- Holds the worm that tilts a camera head, inside a cast pedestal's side wall.
- Datum: tilt axis and the wall's inner face; distances run inward, with x along the worm.
- A 33 mm spigot round the tilt axis stands 3 proud of the wall.
- Two M5 screws come through the wall at x 21, ±14 across, and reach 7 in.
- Worm wheel: 63 across, middle 24 from the wall; its hub ends 10 from the wall.
- Worm: axis 38 from the tilt axis, 24 from the wall, in two 22 x 7 bearings, 20.5 to 27.5 from its middle. End plates outside them take the thrust.
- Angle sensor: on the side away from the worm, 28 from the axis, two M3 screws at x ±16, 3.5 from the wall.
- Torque: up to 14 N m driven, and 34 when the head is pushed.
- Dry, greased; 100 yearly.

The wall already gives a true centre, the spigot, so the frame needs only a foot that fits over it and two ears for the worm. I mill it from a 6061 block and bore both worm seats in one pass, so that they line up.

The foot is 7 thick. That uses the whole reach of the M5 screws, leaves 2 mm of metal beside each sensor thread in its edge, and stays 3 mm clear of the wheel's hub. Under the worm it thickens to 10, which ties the ears together.

A push gives a thrust of 34 / 0.030 = 1,130 N, acting 24 mm from the wall. At worst the frame tips about its near edge, 7 mm from the screws: 1,130 × 24 / 7 / 2 = 1,940 N each, under an M5's preload. The thrust meets the worm's thread 30 from the tilt axis, so it also twists the frame about the spigot with 1.13 × 30 = 34 N m, about as much as the screws' grip can hold, so that is to be tested. The ears are 7 thick and 42 apart, with four M3 threads round each seat for the end plates.

The model, in CadQuery:

```python
"""Tilt frame. The origin lies on the tilt axis, 24 inward of the wall's inner face (z = -24); z runs inward."""

import cadquery as cq

RING_TIGHT = 0.01
PITCH = {3: 0.5, 4: 0.7, 5: 0.8, 6: 1, 8: 1.25}


def four(x, y):
    return [(sx * x, sy * y) for sx in (1, -1) for sy in (1, -1)]


PED_PAD_X = 69
WORM_BEARING = (8, 22, 7)  # 708 A
WORM_BORE = WORM_BEARING[1] - RING_TIGHT
BOSS_SPIGOT_D = 33
BOSS_SCREWS = [(21, -14), (21, 14)]
WORM_MODULE = 1
WORM_D = 16
WHEEL_TEETH = 60
WORM_CENTRES = (WORM_D + WORM_MODULE * WHEEL_TEETH) / 2
TILT_WHEEL_X = 45
EAR_IN = 21
EAR_OUT = 28
EAR_HALF = 14
TILT_FOOT_T = 7
EAR_SCREWS = four(10.5, 10.5)
READ_HEAD_SCREWS = [(x, -20.5) for x in (-16, 16)]


def worm_ears(z0):
    """The two ears that carry the worm, standing on z0."""
    ear_x = (EAR_IN + EAR_OUT) / 2
    return (
        cq.Workplane("XY", origin=(0, -WORM_CENTRES, z0))
        .pushPoints([(ear_x, 0), (-ear_x, 0)])
        .rect(EAR_OUT - EAR_IN, 2 * EAR_HALF)
        .extrude(EAR_HALF - z0)
    )


def tap_blind(body, plane, places, m, depth):
    return (
        body.copyWorkplane(plane)
        .pushPoints(places)
        .circle(m / 2)
        .cutBlind(depth)
        .copyWorkplane(plane)
        .pushPoints(places)
        .circle(round(m - PITCH[m] + 0.01, 1) / 2)
        .cutBlind(depth + 2 * PITCH[m])
    )


floor = TILT_WHEEL_X - PED_PAD_X
foot = cq.Workplane("XY", origin=(0, -WORM_CENTRES - EAR_HALF, floor))
frame = (
    foot.box(2 * EAR_OUT, WORM_CENTRES + EAR_HALF + EAR_OUT, TILT_FOOT_T, centered=(True, False, False))
    .union(foot.box(2 * EAR_OUT, 2 * EAR_HALF, -EAR_HALF - floor, centered=(True, False, False)))
    .union(worm_ears(floor))
)

# Worm bearings and the screws around them, through both ears
worm = cq.Workplane("YZ", origin=(EAR_OUT, -WORM_CENTRES, 0))
frame = frame.copyWorkplane(worm).pushPoints([(0, 0)]).hole(WORM_BORE, 2 * EAR_OUT)
frame = frame.copyWorkplane(worm).pushPoints(EAR_SCREWS).hole(3, 2 * EAR_OUT)

# Threads for the angle sensor
frame = tap_blind(frame, cq.Workplane("XZ", origin=(0, EAR_OUT, 0)), READ_HEAD_SCREWS, 3, 7)

# Boss spigot and its screws
foot_top = cq.Workplane("XY", origin=(0, 0, floor + TILT_FOOT_T))
frame = frame.copyWorkplane(foot_top).pushPoints([(0, 0)]).hole(BOSS_SPIGOT_D)
frame = frame.copyWorkplane(foot_top).pushPoints(BOSS_SCREWS).hole(5)

result = frame
```
